- Stiffens the rim of a hatch opening in a 2.5 mm ASA boat deck and anchors the hatch's screws; bonded under the rim.
- Positions from the opening's centre, x along the boat.
- Eight M4 screws at (±109, ±104), (±117.5, 0) and (0, ±111.5). Each reaches 5.5 mm below the rim's underside.
- Their inserts, 5 mm outside and 8 mm long, end flush with the deck's outer face.
- Sponge gasket on the rim above: 9 mm wide, centreline 216 × 204 mm. It must be backed all round.
- A tray of 194 × 184 mm with 10 mm corners passes through.
- Room under the rim: 250 × 238 mm with 25 mm corners.
- The hull must stay watertight at IP67, even past the screws. 120 a year.

The gasket seals only if the thin rim stays flat under it, so the ring follows the gasket's whole path. It is 12 mm wide, from 226 × 214 mm outside to 202 × 190 mm inside, and covers the 9 mm sponge with room on both edges. The opening leaves the tray 4 and 3 mm a side.

The screws lie further out than that band. Rather than widen the ring everywhere, I give each screw a lobe of 6.5 mm radius, which leaves 4 mm of plastic round its 5 mm hole and stays inside the room.

The holes are blind, 7.5 mm deep in a 10 mm plate, so 2.5 mm of floor shuts off any water that follows a thread. The inserts stand out through the deck and locate the ring while it bonds. ABS sheet glues readily to ASA, and routing needs no mould.

CAD program (build123d, mm):

```python
"""Hatch ring. Backs the gasket, with a lobe for each insert."""

import math
from build123d import *

PLATE_T = 10
RING_INSET, RING_BOSS_R = 12, 6.5
INSERT_D = 5
INSERT_DEPTH = 7.5
HATCH_L = 250
HATCH_W = 238
HATCH_R = 25
OPENING_INSET, OPENING_R = 24, 10
SCREW_INSET, CORNER_SCREW = 7.5, (109, 104)
HATCH_SCREWS = [*((sx * CORNER_SCREW[0], sy * CORNER_SCREW[1]) for sx in (-1, 1) for sy in (-1, 1)),
                *((s * (HATCH_L / 2 - SCREW_INSET), 0) for s in (-1, 1)), *((0, s * (HATCH_W / 2 - SCREW_INSET)) for s in (-1, 1))]
HIGH = (Align.CENTER, Align.CENTER, Align.MAX)


def hatch_outline(inset):
    """The hatch's outline, drawn in by inset."""
    with BuildSketch() as outline:
        RectangleRounded(HATCH_L - 2 * inset, HATCH_W - 2 * inset, max(HATCH_R - inset, OPENING_R + OPENING_INSET - inset if inset > OPENING_R else 0))
    return outline.sketch


def backing(outline, inserts, d=INSERT_D, depth=INSERT_DEPTH):
    """A plate with blind insert holes in its top, which is bonded to a shell."""
    with BuildPart() as plate:
        extrude(outline, amount=PLATE_T, dir=(0, 0, 1))
        with Locations(*[(x, y, PLATE_T) for x, y in inserts]):
            Cylinder(d / 2, depth, align=HIGH, mode=Mode.SUBTRACT)
    return plate.part


with BuildSketch() as outline:
    add(hatch_outline(RING_INSET))
    with Locations(*HATCH_SCREWS):
        Circle(RING_BOSS_R)
    fillet([v for v in outline.vertices() if any(abs(math.dist((v.X, v.Y), p) - RING_BOSS_R) < 0.01 for p in HATCH_SCREWS)
            and hatch_outline(RING_INSET).wire().distance_to(v) < 0.01], 5)
    add(hatch_outline(OPENING_INSET), mode=Mode.SUBTRACT)

result = backing(outline.sketch, HATCH_SCREWS)
```
